- One half of a coupling between a motor shaft and its encoder, used on both shafts. It must turn the encoder without play.
- Datum: the face on each shaft that it seats against.
- Shaft ends: 10.00 and 10.01 diameter, 6.5 long, with a flat 4.2 from the axis.
- Coupling slider: a plastic ring, 25 outside and 17 inside, beginning 3.75 from the datum. A slot 4.965 wide and 3.6 deep crosses its face and should grip the bar by 0.035.
- The slider is joined unseen, by pushing.
- Room: 16 diameter up to 1.7 from the datum, 31 beyond.
- 3000 rpm, very small torque, up to 100 °C.
- 40,000 a year.

The flanks that the slider grips must be the most precise. Pressing and sintering make the rest of the shape at this volume, a broach sizes the bore, and the flanks are then ground to 5 mm, within 0.003 mm.

The bar is 27 mm long, so it fills the slider's 25 mm slot from edge to edge and gets the longest lever against play. It is 4 mm thick and sits on a 13 mm boss that passes through the narrow bore near the shoulder.

A 16 mm hub in the middle enters the slider's 17 mm bore and keeps the slider near the centre, within reach of the lead-ins. The bar's own top edge is sloped over 0.5 mm, so it finds the slot when pushed together unseen.

The bore slips on with 0.04 to 0.05 mm of room for retaining compound. The flat carries the torque.

The part in CadQuery (millimetres):

```python
"""Drive bar."""

import math

import cadquery as cq

BEARING_GRIP = 0.01
SLIP = 0.04
LEAD_IN = 0.5
STUB_D = 10
FLAT = 4.2
BAR_L, BAR_W, BAR_T, BAR_HUB_D, BAR_BOSS_D, BAR_H = 27, 5, 4, 16, 13, 6.5
BAR_LAND = 0.15  # round the pressed lead-in


def bar_outline(z, height, inset=0):
    end_r, hub_r, y = BAR_L / 2 - inset, BAR_HUB_D / 2 - inset, BAR_W / 2 - inset
    end_x = math.sqrt(end_r**2 - y**2)
    hub_x = math.sqrt(hub_r**2 - y**2)
    return (
        cq.Workplane("XY", origin=(0, 0, z))
        .moveTo(end_x, -y)
        .threePointArc((end_r, 0), (end_x, y))
        .lineTo(hub_x, y)
        .threePointArc((0, hub_r), (-hub_x, y))
        .lineTo(-end_x, y)
        .threePointArc((-end_r, 0), (-end_x, -y))
        .lineTo(-hub_x, -y)
        .threePointArc((0, -hub_r), (hub_x, -y))
        .close()
        .extrude(height)
        .edges("|Z")
        .edges("<X or >X")
        .fillet(0.8 - inset)
        .edges("|Z")
        .filter(lambda e: abs(e.Center().x) < BAR_HUB_D / 2)
        .fillet(0.5 + inset)
    )


def bar_hole():
    """A slip fit with room for retaining compound; the flat carries the torque."""
    flat = cq.Workplane("XY").box(2 * STUB_D, STUB_D, 3 * BAR_H).translate((0, FLAT + (SLIP + STUB_D) / 2, 0))
    return cq.Workplane("XY").circle((STUB_D + BEARING_GRIP + SLIP) / 2).extrude(BAR_H).cut(flat)


def bar_lead_in():
    crown = bar_outline(BAR_H - LEAD_IN, LEAD_IN, inset=BAR_LAND)
    return crown.faces(">Z").edges().chamfer(LEAD_IN - 0.01)


result = (
    cq.Workplane("XY")
    .circle(BAR_BOSS_D / 2)
    .extrude(BAR_H - BAR_T)
    .union(bar_outline(BAR_H - BAR_T, BAR_T - LEAD_IN))
    .union(bar_lead_in())
    .cut(bar_hole())
)
```
